A spring unit behind the robot's shoulder carries part of the arm's weight. Design its body, which swings on two bearings as the arm moves. The swing axis is zero, and forward is toward the arm.

Bushes of 50 mm bore, 40 mm long, lie 190 to 230 mm to each side; their blocks start at 188 mm. Two nested springs, the larger 308 mm outside, push forward against the body at 340 mm with up to 42 kN. They are squeezed by a piston 310 mm across that comes in from the rear. A rod guide enters from the front: a 129.9 mm spigot 47 mm long, under a flange that seats at 392 mm with six M10 screws on a 160 mm circle. A plate closes the rear at −140 mm with eight M12 on a 358 mm circle. Off the arm, this plate holds the piston in against 23 kN from the springs.

From 58 mm forward, the frame leaves 180 mm each side of the centreline. Fitters lift the unit by crane. 1,500 a year, in a dusty plant.

On the arm, everything the springs push comes back through the trunnions, so body and trunnions are one casting in ductile iron, sand cast on its side over a single core.

The barrel is 340 mm outside and 322 mm inside. That clears the larger spring by 7 mm a side (3 mm at its front end) and the piston by 6 mm, so the bore can stay as cast. Along the barrel the 9 mm wall carries a mean of only 42,000 / (π × 331 × 9) = 4.5 MPa; there, pouring it sets the thickness, not strength. Round the trunnions it works much harder. Their load acts 44.5 mm outside the wall, and 21 kN × 44.5 mm = 930 N m, spread round a 90 mm boss, is up to 146 N/mm. That bends the wall to roughly 80 to 160 MPa. Common ductile iron yields at 250 MPa. As the arm moves, the springs' push swings between 24 and 42 kN, so up to 160 × (42 − 24) / 42 / 2 = 34 MPa alternates about a mean of 126 MPa. Notched, such iron of 400 MPa endures about ±120 MPa with no mean load, and 120 × (1 − 126 / 400) = 82 MPa about this one. So it holds, but the wall must not be thinned there. The front wall under the springs is 18 to 24 mm thick and grows into a hub, bored 130 mm for the rod guide.

Each trunnion takes 21 kN about 22 mm from its root: 470 N m, or 39 MPa on 49.94 mm. The trunnions are ground between centres, because they run in the bushes. For this, each trunnion's end has a 60° centre with a 6.3 mm pilot. A rear flange about 50 mm deep holds the M12 threads. Off the arm they carry the springs' 23 kN, 2.9 kN a screw, so the plate comes off only with the piston held in a press. A cast boss on top takes a lifting eye, because the 9 mm wall alone would hold less than half of the eye's 20.5 mm thread. The boss is faced by 3 mm, which leaves a seat 30 mm across for the eye's collar, and tapped M12 right through, 28 mm. An M12 eye lifts 340 kg straight up, and the whole unit weighs some 175 kg. After the lift the eye comes out, and a set screw keeps the dust out.

CAD program (CadQuery, mm):

```python
"""Balancer housing. From the swing axis, z is forward and x is up; the trunnions lie along y."""

import math
import cadquery as cq

STOCK = 3
TRUNNION_BUSH = (50, 55, 40)
BLOCK_Y = 188
BALANCER_REAR, BALANCER_FRONT, SPRING_SEAT = -140, 392, 340
BALANCER = ((0, BALANCER_REAR - 8), (194, BALANCER_REAR - STOCK), (196, -96, 10), (170, -86, 10), (170, 358, 26), (104, 364, 10), (98, BALANCER_FRONT + STOCK), (0, BALANCER_FRONT + 6))
SLEEVE_BORE = 130
BALANCER_CORE = (
    (0, -220),
    (161, -220),
    (161, 310),
    (157, 325),
    (157, SPRING_SEAT, 3),
    (SLEEVE_BORE / 2, SPRING_SEAT),
    (SLEEVE_BORE / 2, BALANCER_FRONT - 1),
    (SLEEVE_BORE / 2 + 2, BALANCER_FRONT + 1),
    (0, BALANCER_FRONT + 1),
)
BALANCER_FLAT, BALANCER_BOSS = 184, (192, 130)  # the rear flange has eight flats
TRUNNION_END = 230
JOURNAL = (TRUNNION_BUSH[0] - 0.06) / 2
TRUNNION = (
    (0, 150),
    (48, 150),
    (42.375, BLOCK_Y - 0.5),
    (JOURNAL, BLOCK_Y - 0.5),
    (JOURNAL, TRUNNION_END - 1),
    (JOURNAL - 1, TRUNNION_END),
    (0, TRUNNION_END),
)
CENTRE_HOLE = ((0, -13.4), (3.15, -11.5), (3.15, -6), (7.2, 1), (0, 1))  # 60 degrees, in each trunnion's end, for grinding


def outline(points):
    """A closed wire on XZ from corners (x, y) or (x, y, radius)."""
    wire = cq.Workplane("XZ").moveTo(*points[0])
    for k in range(1, len(points)):
        corner = cq.Vector(*points[k][:2])
        if len(points[k]) == 2:
            wire = wire.lineTo(corner.x, corner.y)
            continue
        radius = points[k][2]
        back = (cq.Vector(*points[k - 1][:2]) - corner).normalized()
        on = (cq.Vector(*points[(k + 1) % len(points)][:2]) - corner).normalized()
        half = back.getAngle(on) / 2
        start = corner + back * (radius / math.tan(half))
        middle = corner + (back + on).normalized() * (radius / math.sin(half) - radius)
        end = corner + on * (radius / math.tan(half))
        wire = wire.lineTo(start.x, start.y).threePointArc((middle.x, middle.y), (end.x, end.y))
    return wire.close()


def spin(points):
    """Revolves corners (radius, height) about z, with the seam clear of the boss and the trunnions."""
    return outline(points).revolve(360, (0, 0, 0), (0, 1, 0)).rotate((0, 0, 0), (0, 0, 1), 45)


def tapped_hole(d, depth, drill, pitch):
    """A blind tapped hole going up from the origin; the drill goes three pitches deeper than the thread."""
    deep = depth + 3 * pitch
    return spin(((0, -1), (d / 2, -1), (d / 2, depth), (drill / 2, depth), (drill / 2, deep), (0, deep + 0.3 * drill))).val()


# turned body, faced at both ends
housing = spin(BALANCER).intersect(
    cq.Workplane("XY", origin=(0, 0, BALANCER_REAR)).circle(250).extrude(BALANCER_FRONT - BALANCER_REAR)
)
flats = (
    cq.Workplane("XY", origin=(0, 0, -200))
    .circle(220)
    .polygon(8, 2 * BALANCER_FLAT, circumscribed=True)
    .extrude(130)
)
housing = housing.cut(flats)

# trunnions
trunnion = cq.Workplane("XY").polyline(TRUNNION).close().revolve(360, (0, 0, 0), (0, 1, 0))
centre_hole = (
    cq.Workplane("XY", origin=(0, TRUNNION_END, 0))
    .polyline(CENTRE_HOLE)
    .close()
    .revolve(360, (0, 0, 0), (0, 1, 0))
)
trunnion = trunnion.cut(centre_hole)
housing = housing.union(trunnion).union(trunnion.mirror("XZ"))

# boss for the lifting eye
boss = (
    cq.Workplane("YZ", origin=(BALANCER_BOSS[0] - 32, 0, BALANCER_BOSS[1]))
    .circle(20)
    .extrude(32 - STOCK, taper=10)
)
housing = housing.union(boss).cut(spin(BALANCER_CORE))

# rear plate screws
rear_face = cq.Workplane("XY", origin=(0, 0, BALANCER_REAR))
rear_screw = tapped_hole(12, 22, 10.2, 1.75)
housing = housing.cut(rear_face.polarArray(179, 22.5, 360, 8).eachpoint(lambda loc: rear_screw.moved(loc), True))
housing = housing.cut(rear_face.polarArray(179, 67.5, 180, 5).circle(8.5 / 2).extrude(52))  # drilled right through

# sleeve screws
front_face = cq.Workplane(cq.Plane((0, 0, BALANCER_FRONT), (1, 0, 0), (0, 0, -1)))
sleeve_screw = tapped_hole(10, 20, 8.5, 1.5)
housing = housing.cut(front_face.polarArray(80, 0, 360, 6).eachpoint(lambda loc: sleeve_screw.moved(loc), True))

# for the lifting eye, then a set screw against dust; it runs out into the bore
lifting_thread = (
    cq.Workplane("YZ", origin=(BALANCER_BOSS[0] - STOCK, 0, BALANCER_BOSS[1]))
    .circle(12 / 2)
    .extrude(-30)
)
result = housing.cut(lifting_thread)
```
